A plastic lever, 5 mm thick with a 5.0 mm bore, swings under the floor of a plate nest. Design what it turns on.

The floor is a 4 mm frame with a 1 mm tray on top. An M2.5 screw, 10 mm long under its head, comes down through both and so reaches 5 mm below the frame. Tightening it must not pinch the lever, and the lever must not drop off. The lever swings about 10° each time a plate is loaded. A spring and a release pin load it sideways with less than 10 N.

The nest is wiped with 70% ethanol. One per instrument, 300 instruments a year.

If the screw clamped the lever directly, its tightness would set the friction. A shouldered bush avoids that: the screw pulls the bush hard against the frame, and the lever turns freely on it.

The bush is 5.4 mm long for a 5 mm lever, which leaves 0.4 mm of end play. At 4.94 mm diameter it has 0.06 mm of clearance in the bore. An 8 mm head, 1.5 mm thick with a small chamfer, keeps the lever on.

The bush is tapped M2.5 right through, so the screw's 5 mm all engage and the thread needs no blind end. The joint is locked with threadlocker, because the lever's swing could work it loose.

With a round, smooth head, the bush could turn with the screw when it is tightened, or later undone against the threadlocker. So a screwdriver slot runs right across the underside of the head, 1 mm wide and 0.8 mm deep, to hold it by. A 0.8 x 4 mm blade fits it and spans the bore, and the screw ends 1.1 mm short of it.

It is turned from stainless 303, which machines well and stands the ethanol, and faced in a second chucking. The slot is milled last.

CAD program (OpenSCAD, mm):

```openscad
// Pusher pivot.

$fn = 96;

eps = 0.01;
pusher_pivot = [[0, 0], [2.47, 0], [2.47, -5.4], [4, -5.4], [4, -6.6], [3.7, -6.9], [0, -6.9]];
slot = [1, 0.8];  // width and depth

// A hole that goes in against the z axis.
module hole(d, deep) {
    translate([0, 0, -deep])
        cylinder(d = d, h = deep + eps);
}

module turned(profile) {
    rotate_extrude()
        polygon(profile);
}

difference() {
    turned(pusher_pivot);
    hole(2.5, 8);
    // screwdriver slot across the underside of the head
    translate([-5, -slot[0] / 2, pusher_pivot[6][1] - eps])
        cube([10, slot[0], slot[1] + eps]);
}
```
